Needed: 120 ribs a year for the broad wing centre of an unmanned aircraft, one each side, 225 mm from the centre line. The rib keeps the upper and lower ASA skins apart and brings their lift to two aluminium tubes. Here y is aft from the aircraft's datum and z is up from the wing plane.
- Skins: they meet about 293 mm ahead of y = 0 and run aft to y = 464. The last 20 mm must stay free.
- Tubes at z = 9: 38 mm at y = -55 and 35 mm at y = 140.
- The tubes are fixed elsewhere, and the skins move along them when they warm by 30 K.
- Two bulkheads, 3 mm thick, end against the rib's inner face at y = -98 and y = 166.
- Power leads cross between y = 20 and 81 near z = 11, on the starboard side an aerial lead also crosses at y = 101, z = -8, and cooling air must pass.
- Lift: 125 N at 3.8 g.

The rib is glued to ASA skins, so it is ASA as well and grows with them. It is flat with through-cuts only, which makes it a router job in 3 mm sheet; the windows' 4 mm corners take a 6 mm cutter. A laser would melt the edges, and ASA gives off hydrogen cyanide under it.

Its edge follows the inside of both skins with 0.1 mm for glue and stops 22 mm short of the trailing edge. The tubes must not be gripped, so their holes are 38.3 and 35.3 mm, with 0.15 mm of play a side. The skins can then slide along the metal instead of buckling. Lift still passes by contact: 125 N on 38 × 3 mm is 1.1 MPa.

Three windows follow the section and leave a rim of about 6 mm or more along each skin. The middle one runs from y = -25 to 114 and takes the leads. All three let air through. Between them, full-depth lands surround both tubes, where the load enters.

Both bulkheads end on such lands. The front one sets the length of the front window, which runs from y = -250 to -106 and so stops 6.5 mm ahead of the bulkhead's front face. If the window ran on to y = -88, the bulkhead at y = -98 would meet only the two rims, about 7 mm each out of some 84 mm.

CAD program (build123d, mm):

```python
"""Centre rib, lying flat: X is the brief's y, Y is its z, and Z = 0 halves the thickness. It slides on both tubes, so that the ASA skins can grow in the sun."""

import math
from functools import cache
from build123d import *

GLUE, PLAY, ROOM = 0.1, 0.15, 0.2  # a side: bond line, running play, room at a printed socket or spigot
PLY = 3
LE_Y, TE_Y, TE_SWEEP = -140, 412, 12.5  # straight leading edge; trailing edge at the root
ROOT_X = 460
TIP_X = 1645
ROOT_RECESS = 8
LAP = 12
RUN_OUT = 8
STATIONS = (0.08, 0.3, 0.6, 0.85)  # shares of the chord at which the heights of a section are given
WING_UP, WING_DOWN = (0.057, 0.084, 0.068, 0.031), (0.026, 0.035, 0.025, 0.009)
BODY_ROWS = (  # x, leading edge, trailing edge (None: on the wing's line), heights, depths
    (0, -830, 670, (66, 138, 104, 62), (58, 142, 138, 52)),
    (30, -821, 640, (67, 135, 104, 62), (62, 141, 139, 54)),
    (60, -790, 535, (70, 127, 103, 62), (68, 135, 139, 61)),
    (90, -738, None, (72, 114, 95, 53), (72, 127, 131, 55)),
    (120, -658, None, (67, 94, 80, 36), (70, 109, 109, 35)),
    (150, -545, None, (54, 72, 62, 25), (53, 80, 76, 17)),
    (185, -402, None, (41, 59, 48, 21), (28, 47, 34, 9)),
    (230, -275, None, (36, 53, 43, 19), (18, 27, 19, 6)),
    (285, -193, None, (34, 51, 41, 18), (16, 22, 15, 5)),
    (345, -148, None, (33, 49, 40, 18), (15, 21, 15, 5)),
)
SPAR_Z, MAIN_Y, REAR_Y = 9, -55, 140
MAIN_SOCKET, REAR_SOCKET = (38, 1.3), (35, 1.3)  # diameter, wall; the spars slide in with 0.4 of play
MAIN_SPAR, OUTER_SPAR, REAR_SPAR = (35, 1.2, 45, 1110), (25, 1, 990, 1660), (32, 1.2, 300, 705)  # diameter, wall, from x, to x
CENTRE_RIBS = (225, ROOT_X - ROOT_RECESS - PLY / 2)
MATE_SPAN = 20
MATE_EAR = 38
MATE_FLOAT = 0.8
PANEL_NUT = (5, 9)  # barrel, flange
WING_RIBS = (ROOT_X - ROOT_RECESS + MATE_SPAN + PLY / 2, 690, 880, 1100, 1300, 1520)
STRINGER_T, STRINGER_H = 2, 9
STRINGERS = {  # side, y, and the rib that it ends at; each is halved into the ribs that it crosses
    f"{name} stringer {n + 1}": (side, y, last - 1) for name, side, lines in (
        ("Upper", 1, ((-82, 5), (-28, 6), (18, 6), (64, 5), (110, 5), (170, 3), (230, 2), (290, 2))),
        ("Lower", -1, ((-82, 5), (-28, 6), (64, 5), (110, 3), (170, 3), (240, 2)))) for n, (y, last) in enumerate(lines)}
WING_PLUG_AT = (45, 11)  # y, z
MIXED_PLUG = (60, 18, 3.5)
AILERON_CHORD = 90
WEB_Y = -16


def trailing(x):
    return TE_Y - (abs(x) - ROOT_X) * math.tan(math.radians(TE_SWEEP))


def foil(x, front, back, up, down):
    return (x, front, back, *((back - front) * h for h in up + down))


def wing_row(x):
    return foil(x, LE_Y, trailing(x), WING_UP, WING_DOWN)


HALF_BODY = [*((x, front, back or trailing(x), *up, *down) for x, front, back, up, down in BODY_ROWS), *(wing_row(ROOT_X + dx) for dx in (-55, 0, 55))]
BODY = tuple([(-row[0], *row[1:]) for row in HALF_BODY[:0:-1]] + HALF_BODY)
WING = (wing_row(ROOT_X), wing_row(TIP_X))


@cache
def faired(rows, k):
    """The row at the running number k of a table, on a fair curve from its first row to its last."""
    rows = [[2 * a - b for a, b in zip(rows[0], rows[1])], *rows, [2 * a - b for a, b in zip(rows[-1], rows[-2])]]
    i = max(0, min(int(k), len(rows) - 4))
    t = k - i
    shares = ((1 - t) ** 3 / 6, (3 * t ** 3 - 6 * t * t + 4) / 6, (3 * (t + t * t - t ** 3) + 1) / 6, t ** 3 / 6)
    return tuple(sum(a * b for a, b in zip(shares, column)) for column in zip(*rows[i:i + 4]))


def rise(row, side, s):
    """Height (side 1) or depth (side -1) of a section at the share s of its chord."""
    full = lambda v: math.sqrt(v) * (1 - v)
    heights = row[3:7] if side > 0 else row[7:]
    return full(s) * sum(h / full(a) * math.prod((s - b) / (a - b) for b in STATIONS if b != a) for a, h in zip(STATIONS, heights))


def solve(wrong, low, high):
    """Where the rising function wrong passes zero."""
    for _ in range(34):
        middle = (low + high) / 2
        low, high = (middle, high) if wrong(middle) < 0 else (low, middle)
    return low


@cache
def station(x):
    rows = WING if abs(x) > ROOT_X else BODY
    return rows, solve(lambda k: faired(rows, k)[0] - abs(x), -0.1, len(rows) - 0.9)


def height(x, y, side):
    """How far the inside of the skin lies above (side 1) or below (side -1) the wing plane."""
    row = faired(*station(x))
    return rise(row, side, min(max((y - row[1]) / (row[2] - row[1]), 0), 1))


def point(rows, k, side, t, out=0.0):
    """The point of section k at the share t * t of its chord, moved out from the mould within the section's plane."""
    def on_mould(k, u):
        row = faired(rows, k)
        return Vector(row[0], row[1] + u * u * (row[2] - row[1]), rise(row, side if t else 1, u * u))

    p = on_mould(k, t)
    n = (on_mould(k + 0.001, t) - p).cross(on_mould(k, t + 0.0001) - p).normalized()
    p += Vector(0, n.Y, n.Z * bool(t)) * (out / (1 - n.X ** 2))
    return Vector(p.X, p.Y, side * p.Z)


def curve(rows, k, side, out, back=None):
    """The upper or lower line of section k, from the leading edge to y = back or to the mould's end."""
    row = faired(rows, k)
    end = math.sqrt(((row[2] + RUN_OUT if back is None else back) - row[1]) / (row[2] - row[1]))
    steps = [i / 20 for i in range(21)]
    ways = [(point(rows, k, side, end * (t + 0.001), out) - point(rows, k, side, end * t, out)) * 1000 for t in (0, 1)]
    return Edge.make_spline([point(rows, k, side, end * t, out) for t in steps], ways, parameters=steps, scale=False)


def profile(rows, k, out, back):
    """A whole section as a sketch: X is the chord, Y the height."""
    upper, lower = (curve(rows, k, side, out, back) for side in (1, -1))
    return Plane.YZ.offset(faired(rows, k)[0]).to_local_coords(Face(Wire([upper, Edge.make_line(upper @ 1, lower @ 1), lower])))


def rounded(corners, radius):
    face = Face(Wire.make_polygon(corners))
    return face.fillet_2d(radius, face.vertices())


def disc(d, x=0, y=0):
    return Face(Wire.make_circle(d / 2, Plane((x, y, 0))))


HANDS = (1, -1)  # port, starboard


def lightening(x, y0, y1, margin=7):
    """A window in a rib, which follows the section."""
    return rounded([(y, side * (height(x, y, side) - margin)) for y, side in ((y0, -1), (y1, -1), (y1, 1), (y0, 1))], 4)


def plug_cut(size, x, y, room=GLUE):
    return Face(Wire.make_rect(size[0] + 2 * room, size[1] + 2 * room, Plane((x, y, 0))))


def web_front(x):
    """Where the rear web's front face crosses the station x."""
    return trailing(x) - (AILERON_CHORD - WEB_Y + PLY / 2) / math.cos(math.radians(TE_SWEEP))


def stringer_edge(name, x):
    """How far a stringer's outer edge lies from the wing plane."""
    side, y, _ = STRINGERS[name]
    return min(height(x, y + s * STRINGER_T / 2, side) for s in HANDS) - GLUE


def notch(at, width, side, floor):
    """A slot in a flat piece, open toward the upper (side 1) or lower skin."""
    return Face(Wire.make_rect(width, 20, Plane((at, floor + side * 10, 0))))


x = CENTRE_RIBS[0]

face, root, wing, outer = x + PLY / 2, x in (CENTRE_RIBS[1], WING_RIBS[0]), x > ROOT_X, x > WING_RIBS[0]
back = trailing(face) - 22 if x < REAR_SPAR[3] else web_front(face) - GLUE
main, rear = (MAIN_SPAR if x < MAIN_SPAR[3] else OUTER_SPAR, REAR_SPAR) if wing else (MAIN_SOCKET, REAR_SOCKET)
room, margin = GLUE if x == WING_RIBS[1] else PLAY, 9 if wing else 6
with BuildPart() as rib:
    with BuildSketch():
        add(profile(*station(face), -GLUE, back))
        add(disc(main[0] + 2 * room, MAIN_Y, SPAR_Z), mode=Mode.SUBTRACT)
        add(lightening(face, *((-118, MAIN_Y - 33) if x > CENTRE_RIBS[0] else (-250, -106)), 6), mode=Mode.SUBTRACT)  # leaves a land for the front bulkhead at y = -98
        if x < REAR_SPAR[3]:
            add([disc(rear[0] + 2 * room, REAR_Y, SPAR_Z), lightening(face, REAR_Y + (40 if outer else 28), back - (105 if outer else 80), margin)], mode=Mode.SUBTRACT)
        if root:
            y, z = WING_PLUG_AT
            add([plug_cut(MIXED_PLUG, y, z, ROOM + MATE_FLOAT * wing), *(disc(PANEL_NUT[0], y + s * MATE_EAR, z) for s in HANDS)], mode=Mode.SUBTRACT)
            add([lightening(face, MAIN_Y + 27, y - MATE_EAR - 9, margin), lightening(face, y + MATE_EAR + 9, REAR_Y - 25, margin)], mode=Mode.SUBTRACT)
        else:
            add(lightening(face, MAIN_Y + 30, min(REAR_Y - 26, back - 12), margin), mode=Mode.SUBTRACT)
        if outer:
            split(bisect_by=Plane.YZ.offset(LE_Y + LAP + 0.5))
        if wing:
            add([notch(y, STRINGER_T + 2 * GLUE, side, side * (stringer_edge(name, x) - STRINGER_H / 2 - GLUE))
                 for name, (side, y, last) in STRINGERS.items() if x < WING_RIBS[last]], mode=Mode.SUBTRACT)
    extrude(amount=PLY / 2, both=True)

result = rib.part
```
